In a hot cathode ion gauge this electrode draws electrons in from outside, lets most of them swing through, and finally collects them. Ions form in the space it encloses.

- Two upright posts of 1.0 mm diameter carry it. Their centres are 4.58 mm either side of the axis, and it fastens to their inner sides.
- End caps limit its height: their facing sides are 19.1 mm apart.
- A filament stands on each side, 6.7 mm from the axis, at right angles to the posts. Keep at least 2 mm clear.
- At least 85 % of its surface must be open to electrons.
- It takes up to 10 mA of electrons at 150 V while it is cleaned by heating, in vacuum.
- No part of it may spring towards the filaments.
- Make 2,000 a year.

Cleaning puts 0.01 x 150 = 1.5 W into very little metal, so the wire has to stay stiff when hot. I choose molybdenum, 0.2 mm thick, wound on a mandrel into an open helix.

At 2 mm pitch the wire covers a tenth of the surface and leaves 90 % open. Its 228 mm of length has 143 mm² of surface. Radiating 1.5 W at an emissivity of 0.1, it reaches about 900 °C, before the filament's own heat. Wire of half the thickness would have half the surface to shed the same heat.

The helix is 8 mm across on its centreline, so it presses 0.02 mm into both posts when resistance welded. Nine turns plus 20° make it 18.1 mm high and give 19 crossings to weld. Each end runs only 10°, or 0.7 mm, past a post, so neither can spring out. The filaments stay 2.5 mm away.

The part in CadQuery (millimetres):

```python
"""Grid."""

import cadquery as cq

WIRE = 0.2
GRID_D = 8
GRID_PITCH = 2
GRID_TURNS = 9
GRID_RUN_ON = 10
GRID_ANGLE = 360 * GRID_TURNS + 2 * GRID_RUN_ON
GRID_H = GRID_PITCH * GRID_ANGLE / 360

path = cq.Wire.makeHelix(GRID_PITCH, GRID_H, GRID_D / 2)

grid = (
    cq.Workplane(
        cq.Plane(origin=(GRID_D / 2, 0, 0), xDir=(1, 0, 0), normal=path.tangentAt(0))
    )
    .circle(WIRE / 2)
    .sweep(path, isFrenet=True)
)

result = grid
```
